In a twelve-slot stator each slot holds one side of two coils that belong to different phases at 146 V. A part is wanted that closes the slot's 3 mm mouth and keeps the two coils apart. It is pushed in from one end after winding, then varnished, and it works at up to 130 °C.

Measured from the motor's axis, with the teeth at 15° to either side of the slot's middle:
- the film liner's lips have their inner faces 54.25 out along each tooth, and end 1.5 from the slot's middle;
- the coils begin 55.25 out along each tooth;
- the gap between the coils is 2.6 at the inner end and 4.8 at the outer;
- the lined floor is 71.7 out at the slot's middle.

The stack is 85 long and the liner 90. Yearly need: 36,000.

Two jobs in one slot suggest a T: a head across the mouth and a blade between the coils. The section is constant apart from draft and lead-ins, and 36,000 a year justify a mould, so I choose flame-retardant PBT with 30 % glass.

The head fills the 1 mm between liner and coils. It is bent to the two 15° faces and is 9.5 mm wide, so it laps each lip of the film by 3.3 mm and leaves no straight path from copper to iron.

The blade is 1.6 mm thick at the head, which leaves 0.5 mm on each side where the coils are closest. It thins by 1° a side for release from the mould and ends 0.7 mm short of the lined floor. At 90 mm the wedge is as long as the liner and stands 2.5 mm out of the stack at each end. Lead-ins of 1.5 mm on head and blade help it past the wires.

The part in build123d (millimetres):

```python
"""Slot wedge. A T that shuts the slot: its head lies between the liner's lips and the coils, its blade between the coils. Z points out along the slot's middle."""

from math import cos, radians, sin, tan
from build123d import *

DRAFT = 1
CORE_DRAFT = 2
SHEET_T = 0.5
SHEETS = 170
SLOTS = 12
TOOTH_TIP = 54
LINER_T = 0.25
CUFF = 2.5
WEDGE_T, WEDGE_EDGE, WEDGE_LEAD, BLADE_T, BLADE_END = 1, 9.6, 1.5, 1.6, 71  # the head laps the liner by 3.3; the blade parts the slot's two phases
SLOT_PITCH = 360 / SLOTS
STACK_L = SHEETS * SHEET_T


def slope(height, angle=CORE_DRAFT):
    return height * tan(radians(angle))


def beside(r, w):
    """The point r along a tooth and w beside its middle, toward the slot: its distance out along the slot's middle (Z), and to the side of it (Y)."""
    half = radians(SLOT_PITCH / 2)
    return r * cos(half) + w * sin(half), r * sin(half) - w * cos(half)


def over_slot(r):
    """Where the faces that lie r along two neighbouring teeth meet, in the middle of their slot."""
    return r / cos(radians(SLOT_PITCH / 2)), 0


COIL_IN = TOOTH_TIP + LINER_T + WEDGE_T

half, (low, edge) = STACK_L / 2 + CUFF, beside(COIL_IN - WEDGE_T, WEDGE_EDGE)
eave, ridge, thick = beside(COIL_IN, WEDGE_EDGE)[0], over_slot(COIL_IN)[0], BLADE_T / 2
with BuildPart() as part:
    with BuildSketch(Plane.YZ):
        side = [(low, edge), (eave, edge), (ridge - slope(thick, SLOT_PITCH / 2), thick), (BLADE_END, thick - slope(BLADE_END - ridge, DRAFT))]
        Polygon(*[(y, z) for z, y in side], *[(-y, z) for z, y in side[::-1]], (0, over_slot(COIL_IN - WEDGE_T)[0]), align=None)
    extrude(amount=half, both=True)
    with BuildSketch(Plane.XZ):  # lead-ins on the blade
        Polygon((-half, 0), (half, 0), (half, ridge), (half - WEDGE_LEAD, BLADE_END), (WEDGE_LEAD - half, BLADE_END), (-half, ridge), align=None)
    extrude(amount=edge, both=True, mode=Mode.INTERSECT)
    with BuildSketch():  # and on the head
        Rectangle(2 * half, 2 * edge)
        chamfer(vertices(), WEDGE_LEAD)
    extrude(amount=BLADE_END, mode=Mode.INTERSECT)

result = part.part
```
